The front wheel of a tracked pool robot turns on a plastic stub that is part of the chassis. This piece is the bearing between them, and it must take the wear in place of the stub.

Measured outward from the stub's root:
- Stub: ASA, 28 mm at the root, 32.3 mm long, tapering 0.6° a side, with a 1.25 mm radius at the root. A groove runs along it from 2 mm to the end, and widens from 4 to 4.6 mm.
- Wheel: acetal. Its bore runs from 5 to 32 mm and tapers from 34.2 to 33.6 mm.
- A plate on the stub's end, at 32.3 mm, keeps the wheel on. Nothing else keeps it off the chassis wall.
- Load: 600 N radial in a jam, much less in use; 28 rpm, both ways.
- Runs in chlorinated, gritty water without grease.
- 120,000 a year.

The stub can't be renewed, so the sliding has to happen on the outside of this piece. A tapered lug, 4 mm wide at its outer end, sits in the stub's groove and stops it from turning.

I mould it in acetal, which runs wet without grease. Acetal against an acetal wheel wears faster than against steel, but the duty is light: π × 34 mm × 28/60 s = 50 mm/s, and 600 N / (34 × 27 mm) = 0.65 MPa even in a jam.

Bore and outside both taper 0.6°, like stub and wheel. The play is therefore even along the length, 0.15 mm on the stub and about 0.26 mm in the wheel, which lets fine grit wash through.

A collar 40 mm across ends at 4.7 mm. It keeps the wheel off the wall and leaves 0.3 mm of end play on that side. The bore's mouth is countersunk to clear the radius at the stub's root, so the piece seats against the wall.

CAD program (CadQuery, mm):

```python
"""Wheel bushing."""

import math
import cadquery as cq

WALL = 2.5
FINE_DRAFT = 0.6  # ribs, bosses, bores and teeth
CORNER_R = WALL / 2
TRACK_X = 171
STUB_D, BUSHING_D, STUB_END, KEY_W = 28, 34, 198.3, 4
SIDE_X = 166


def rise(length, angle=FINE_DRAFT):
    return abs(length) * math.tan(math.radians(angle))


length, collar = STUB_END - SIDE_X, TRACK_X - SIDE_X - 0.3

bushing = (
    cq.Workplane("XZ")
    .polyline([
        (0, 0),
        ((BUSHING_D - 1) / 2, 0),
        ((BUSHING_D - 1) / 2, collar - 2.4),
        (BUSHING_D / 2 + 3, collar - 2.4),
        (BUSHING_D / 2 + 3, collar),
        (BUSHING_D / 2 - rise(2.4), collar),
        (BUSHING_D / 2 - rise(length - collar + 2.4), length),
        (0, length),
    ])
    .close()
    .revolve(360, (0, 0, 0), (0, 1, 0))
)

bore_r = (STUB_D + 0.15) / 2
bushing = bushing.cut(cq.Workplane(obj=cq.Solid.makeCone(bore_r, bore_r - rise(length), length)))

# countersunk for the radius at the stub's root
sink_r = STUB_D / 2 + CORNER_R
bushing = bushing.cut(cq.Workplane(obj=cq.Solid.makeCone(sink_r, sink_r - 2 * CORNER_R, 2 * CORNER_R)))

# lug in the stub's groove
lug = (
    cq.Workplane(cq.Plane((STUB_D / 2 - 0.4, 0, length), (1, 0, 0), (0, 0, -1)))
    .rect(3.4, KEY_W)
    .extrude(length - 3, taper=FINE_DRAFT)
)

result = bushing.union(lug)
```
